A sensor tray tilts on a fixed saddle, held by a side plate on each side. One side plate is already designed and fixed. You design the other, the left one as you look forward, which must fit snugly although bends and coats can vary the width by up to 1.5 mm either way.

Datum: the tilt pivot, in the saddle's middle. The saddle's side, with its protective film, is 45.5 mm out. It holds three M6 screws: one at the pivot, and two clamping screws 26 mm from it, each 45° from straight down. The tray must tilt 10° up and 30° down about the pivot, and be clamped at any angle.

The tray's flat underside is 34 mm above the pivot. On this side it has two M5 threads, 28 mm out and 45 mm to the front and rear.

The worst load is 100 N pushed down on the camera's front, which at full down-tilt is 185 mm ahead of the pivot. Outdoors; 160 a year.

The plate has to join an upright face to a level one, so it is a folded angle: 3 mm 5052 aluminium, laser cut with one bend, then powder coated.

The varying width is taken up at the tray. The two holes in the 32 mm foot are slots, 5.5 mm wide, that allow 1.5 mm each way. The fitter pushes the cheek against the saddle and only then tightens the tray screws.

The upright side has a 6.3 mm pivot hole and two arc slots at 26 mm radius, 6.6 mm wide. Their ends give the 10° and 30° limits. Below them the plate runs down to 41 mm under the pivot, leaving over 12 mm of metal. It is 126 mm long at the tray and narrows towards the bottom.

The push makes up to 18.5 N m. Shared by the four clamping screws of both sides, that is 178 N of friction each. At a friction of 0.15 it takes 1.2 kN of clamping, easy for M6.

The part in CadQuery (millimetres):

```python
"""Tilt cheek."""

import math
import cadquery as cq

TILT, TILT_RANGE = (230, 1763), (-10, 30)  # down is positive
TILT_R, TILT_SPREAD = 26, 45  # clamp screws about the pivot
SADDLE_W = 90
CRADLE_L, CRADLE_FOOT, CRADLE_DROP, BRACKET_T = 126, 64, 41, 3
CRADLE_HOLES, CRADLE_FLANGE = (90, 56), 32
CHEEK_PLAY, SHIM_T = 1.5, 0.5  # the loose cheek is pushed up to the saddle, whatever bends and coats add, and then screwed fast
TRAY_Z = 1797


def angle(y, z, foot, height, t, length, bend=1):
    """A folded L with its outer corner at (y, z); the inside radius is bend times t."""
    r = (bend + 1) * t
    return (
        cq.Workplane("YZ")
        .moveTo(y, z - height)
        .lineTo(y, z - r)
        .tangentArcPoint((y - r, z), relative=False)
        .lineTo(y - foot, z)
        .lineTo(y - foot, z - t)
        .lineTo(y - r, z - t)
        .tangentArcPoint((y - t, z - r), relative=False)
        .lineTo(y - t, z - height)
        .close()
        .extrude(length / 2, both=True)
    )


def arc_slot(radius, start, end, width, pin):
    """A slot about the pivot whose ends meet a pin at the angles start and end."""
    short = math.degrees((width - pin) / 2 / radius)
    first, middle, last = start + short, (start + end) / 2, end - short
    inner, outer = radius - width / 2, radius + width / 2

    def at(r, degrees):
        return (r * math.cos(math.radians(degrees)), r * math.sin(math.radians(degrees)))

    return (
        cq.Workplane("XZ")
        .moveTo(*at(outer, first))
        .threePointArc(at(outer, middle), at(outer, last))
        .tangentArcPoint(at(inner, last), relative=False)
        .threePointArc(at(inner, middle), at(inner, first))
        .tangentArcPoint(at(outer, first), relative=False)
        .close()
    )


CRADLE_W = SADDLE_W + 2 * (SHIM_T + BRACKET_T)

top, half, foot = TRAY_Z - TILT[1], CRADLE_L / 2, CRADLE_FOOT / 2

outline = (
    cq.Workplane("XZ")
    .polyline([(-half, top), (-half, top - 14), (-foot, -CRADLE_DROP), (foot, -CRADLE_DROP), (half, top - 14), (half, top)])
    .close()
    .extrude(-CRADLE_W)
)
outline = outline.edges("|Y").edges(">>Z[-2]").fillet(4)
outline = outline.edges("|Y").edges("<Z").fillet(8)

side = angle(CRADLE_W / 2, top, CRADLE_FLANGE, CRADLE_L, BRACKET_T, CRADLE_L).intersect(outline)

side = side.cut(cq.Workplane("XZ").circle(3.15).extrude(-CRADLE_W))
for middle in (-90 - TILT_SPREAD, -90 + TILT_SPREAD):
    slot = arc_slot(TILT_R, middle + TILT_RANGE[0], middle + TILT_RANGE[1], 6.6, 6)
    side = side.cut(slot.extrude(-CRADLE_W))

side = side.cut(
    cq.Workplane("XY", origin=(0, 0, top))
    .rarray(*CRADLE_HOLES, 2, 2)
    .slot2D(2 * CHEEK_PLAY + 5.5, 5.5, 90)
    .extrude(-BRACKET_T)
)

result = side
```
